The foot of a treatment couch needs a skirt in two pieces, and this is the piece with the emergency stop. The couch stands finished above it when the skirt goes on or comes off.

Datum: the pedestal's centre, z from the floor. Two frames of equal outline, 576 x 816 mm, lie behind the skirt: the base plate from z = 20 to 40 and the bellows frame from z = 105 to 125. Both have tapped M4 holes in their edges, at y = ±360 on the long sides and x = ±230 on the ends, at z = 30 and z = 115.

A stop button with a 22 mm neck goes in the middle of one end, at z = 66. The couch swings over a floor strip 7.5 mm high. The lift's 230 V motor stands inside the skirt, and the base plate is earthed. Ten are needed yearly.

Two L-shaped pieces can each be drawn off diagonally from a standing couch, while a closed frame would have to go over the top. So this half covers one long side and one end, with a single bend between them.

It is 2 mm DC01 sheet, laser-cut with all its holes, folded once and powder-coated. The screws' seats are masked from the powder, so that the screws earth the sheet through the base plate. One bend needs only a standard brake tool, and flat walls lie tight against both frames. The outer bend radius is 4 mm, kind to shoes and shins.

The sheet runs from z = 20 to 125, the frames' full height, and leaves 12.5 mm above the floor strip. Eight M4 clearance holes, four on each wall, fix it along top and bottom, so a kick between the frames can't spring an edge loose.

A 22.3 mm hole in the end wall takes the stop button.

The model, in FreeCAD:

```python
"""Plinth half."""

import math
import FreeCAD as App
import Part
from FreeCAD import Vector

PANEL_T = 2
PLINTH = (290, 410)
PLINTH_Z = (20, 125)
BASE_Z = 40
CLEARANCE = {3: 3.4, 4: 4.5, 5: 5.5, 6: 6.6, 8: 9, 10: 11, 12: 13.5, 16: 17.5, 20: 22}


def about(half, middle=0):
    return middle - half, middle + half


def rod(d, span, at, direction):
    """A cylinder along a direction."""
    return Part.makeCylinder(d / 2, span[1] - span[0], at + direction * span[0], direction)


def seats(z):
    """Screw places on the inner faces of the sheet, each with the direction toward the head."""
    side = [(Vector(PLINTH_IN[0], y, z), Vector(1, 0, 0)) for y in about(360)]
    front = [(Vector(x, -PLINTH_IN[1], z), Vector(0, -1, 0)) for x in about(230)]
    return side + front


def clear_for(places, thread):
    """Clearance holes through the grip."""
    return [rod(CLEARANCE[thread], (-1, PANEL_T + 1), at, direction) for at, direction in places]


PLINTH_IN = (PLINTH[0] - PANEL_T, PLINTH[1] - PANEL_T)
PLINTH_SCREWS, CUFF_SCREWS = (seats(z) for z in (BASE_Z - 10, PLINTH_Z[1] - 10))
STOP_BUTTON_PLACE = Vector(0, -PLINTH[1], 66)


def plinth_sheet():
    (x, y), t = PLINTH, PANEL_T
    z = PLINTH_Z[0]
    # The inner and outer bends share a centre
    bend = Vector(x - 2 * t, 2 * t - y, z)
    diagonal = Vector(math.sqrt(0.5), -math.sqrt(0.5), 0)
    outer = [bend + Vector(0, -2 * t, 0), bend + diagonal * (2 * t), bend + Vector(2 * t, 0, 0)]
    inner = [bend + Vector(t, 0, 0), bend + diagonal * t, bend + Vector(0, -t, 0)]
    front_end = [Vector(t - x, t - y, z), Vector(t - x, -y, z)]
    side_end = [Vector(x, y - t, z), Vector(x - t, y - t, z)]
    edges = [
        Part.LineSegment(front_end[1], outer[0]).toShape(),
        Part.Arc(*outer).toShape(),
        Part.LineSegment(outer[2], side_end[0]).toShape(),
        Part.LineSegment(side_end[0], side_end[1]).toShape(),
        Part.LineSegment(side_end[1], inner[0]).toShape(),
        Part.Arc(*inner).toShape(),
        Part.LineSegment(inner[2], front_end[0]).toShape(),
        Part.LineSegment(front_end[0], front_end[1]).toShape(),
    ]
    sheet = Part.Face(Part.Wire(edges)).extrude(Vector(0, 0, PLINTH_Z[1] - PLINTH_Z[0]))
    return sheet.cut(clear_for(PLINTH_SCREWS, 4) + clear_for(CUFF_SCREWS, 4))


def make_plinth_half():
    return plinth_sheet().cut(rod(22.3, (-PANEL_T - 1, 1), STOP_BUTTON_PLACE, Vector(0, -1, 0)))


result = make_plinth_half()
Part.show(result)
```
